A code disc has to turn with a motor shaft, square to it and at a fixed height, without any setting during assembly.

The shaft is 6 mm across and has a shoulder 7.8 mm across; call it zero. From there the shaft runs on for 6.2 mm. The disc is polyester film, 25.4 mm across and 0.2 mm thick, with an 8 mm bore, and must lie between 0.6 and 0.8 mm. A fixed optical module straddles the disc, and its inner edge comes within 8 mm of the axis, so nothing that turns may reach that far except the disc itself.

The hub carries no load beyond the disc's own inertia, at up to 1,000 rpm and about 65 C. It must come off again for service. Quantity: 20,000 a year.

Run-out of the disc turns straight into counting error, so the surfaces that matter are cut together. A spigot of 7.96 mm centres the disc's 8 mm bore, a flat shoulder holds it square, and the 6 mm bore is made in the same chucking. That means turning from bar, and 6061 aluminium cuts fast and keeps the inertia low.

The spigot is 0.8 mm long. Its end rests on the shaft's shoulder, which puts the disc's rear face at 0.8 mm with no gauge. The disc is bonded to the shoulder, on a ring out to about 11 mm diameter.

The body is 11.4 mm across, 2.3 mm clear of the module, and the hub is 6 mm long in all, just within the shaft's end. One M2.5 set screw in its side holds it. The 2.7 mm wall hides a screw 2.5 mm long completely, so nothing sticks out as it turns.

The part in CadQuery (millimetres):

```python
"""Encoder hub. z = 0 is the disc's rear face; the shaft's shoulder, the brief's zero, lies at z = -0.8."""

import cadquery as cq

LEAD_IN = 0.3
END_D = 6
SET_D = 2.5
SET_SINK_D, EDGE = 3, 0.2
CODE_BORE = 8
CODE_HUB_D = 11.4
CODE_HUB_L = 5.2
CODE_SPIGOT_H = 0.8
CODE_SET_Z = 2.6


def section(points):
    """A half section (radius, z) to revolve."""
    return cq.Workplane("XZ").polyline(points).close()


def bore_profile(z0, z1):
    return [(END_D / 2 + LEAD_IN, z1), (END_D / 2, z1 - LEAD_IN), (END_D / 2, z0 + LEAD_IN), (END_D / 2 + LEAD_IN, z0)]


def set_screw_hole(hub_d):
    """Along x from the axis, countersunk where it leaves the hub."""
    mouth = [(hub_d / 2 - (SET_SINK_D - SET_D) / 2, SET_D / 2), (hub_d / 2 + EDGE, SET_SINK_D / 2 + EDGE), (hub_d / 2 + EDGE, 0)]
    return (
        cq.Workplane("XY")
        .polyline([(0, 0), (0, SET_D / 2), *mouth])
        .close()
        .revolve(360, (0, 0, 0), (1, 0, 0))
    )


def code_hub_profile():
    """(radius, z); the disc lies under z = 0."""
    spigot, hub = CODE_BORE / 2 - 0.02, CODE_HUB_D / 2
    return [(spigot - EDGE, -CODE_SPIGOT_H), (spigot, EDGE - CODE_SPIGOT_H), (spigot, 0), (hub - EDGE, 0), (hub, EDGE), (hub, CODE_HUB_L - EDGE), (hub - EDGE, CODE_HUB_L)]


hole = set_screw_hole(CODE_HUB_D)
hub = (
    section(code_hub_profile() + bore_profile(-CODE_SPIGOT_H, CODE_HUB_L))
    .revolve(360, (0, 0, 0), (0, 1, 0))
    .cut(hole.translate((0, 0, CODE_SET_Z)))
)

result = hub
```
